Behind this cover sits the robot's camera computer. Datum is the middle of a window 372 mm wide and 324 mm high in the sheet-metal cabinet front. The cover may reach 228 mm to either side and 195 mm up or down. It must press a soft foam frame, 5 mm thick and 16 mm wide, evenly down to 3.5 mm all round the window.

It also carries two bought fittings, seen from outside: a pressure vent for a 40 mm hole at 147 mm right and 120 mm down, and a push button for a 22 mm hole at 8 mm left and 138 mm down. People press the button with gloves on. Sun, rain and dust; opened a few times a year with a simple key. 25 a year.

Even foam pressure asks for a flat, fairly stiff plate with screws close together. I laser-cut 5052 at 2.28 mm; that thickness also backs up the push button. The plate is 424 × 376 mm, so it overlaps the window by 26 mm on every side.

Eight 5.5 mm holes for M5 screws run along the middle of that overlap, one at each corner and one halfway along each side. No gap between screws exceeds 199 mm. The screws can tighten on fixed posts, which set the foam's squeeze whatever the torque.

The fittings get holes of 40.3 and 22.3 mm. Both lie inside the foam frame, and their own seals keep the water out there. Corners are rounded to 6 mm, and powder coat protects the face.

CAD program (build123d, mm):

```python
"""Cabinet door."""

from build123d import *

ON_BASE = (Align.CENTER, Align.CENTER, Align.MIN)
FLOOR_T = 2.28
CLEAR = {3: 3.4, 4: 4.5, 5: 5.5, 6: 6.6, 8: 9, 10: 11, 12: 13, 16: 16.5, 20: 20.5}
LAP = 26  # a cover's overlap round its opening
DOOR, DOOR_AT = (424, 376), (62, 1100)
VENT_AT = (-85, 980)
RESET_AT = (70, 962)


def peg(d, length, *places, mode=Mode.ADD):
    """Adds a cylinder that stands on each place."""
    with Locations(*places or [(0, 0, 0)]):
        Cylinder(d / 2, length, align=ON_BASE, mode=mode)


def drill(d, length, *places):
    peg(d, length, *places, mode=Mode.SUBTRACT)


def block(size, *places, radius=0, mode=Mode.ADD):
    """Adds a box with rounded upright edges that stands on each place."""
    with BuildPart(mode=Mode.PRIVATE) as one:
        Box(*size, align=ON_BASE)
        if radius:
            fillet(one.edges().filter_by(Axis.Z), radius)
    with Locations(*places or [(0, 0, 0)]):
        add(one.part, mode=mode)


def plate(size, t, radius=4, holes=(), d=0):
    """A flat rectangle on z = 0 with round corners and holes of one size."""
    with BuildPart() as flat:
        block((*size, t), radius=radius)
        if holes:
            drill(d, t, *holes)
    return flat.part


def rim_screws(size, columns=3, rows=3):
    """Screw places round a cover, in the middle of its overlap."""
    w, h = size[0] - LAP, size[1] - LAP
    return [(w * (i / (columns - 1) - 0.5), h * (j / (rows - 1) - 0.5)) for i in range(columns) for j in range(rows) if i in (0, columns - 1) or j in (0, rows - 1)]


DOOR_SCREWS = rim_screws(DOOR)

with BuildPart() as door:
    add(plate(DOOR, FLOOR_T, 6, DOOR_SCREWS, CLEAR[5]))
    for (y, z), d in ((VENT_AT, 40.3), (RESET_AT, 22.3)):
        drill(d, FLOOR_T, (DOOR_AT[0] - y, z - DOOR_AT[1]))

result = door.part
```
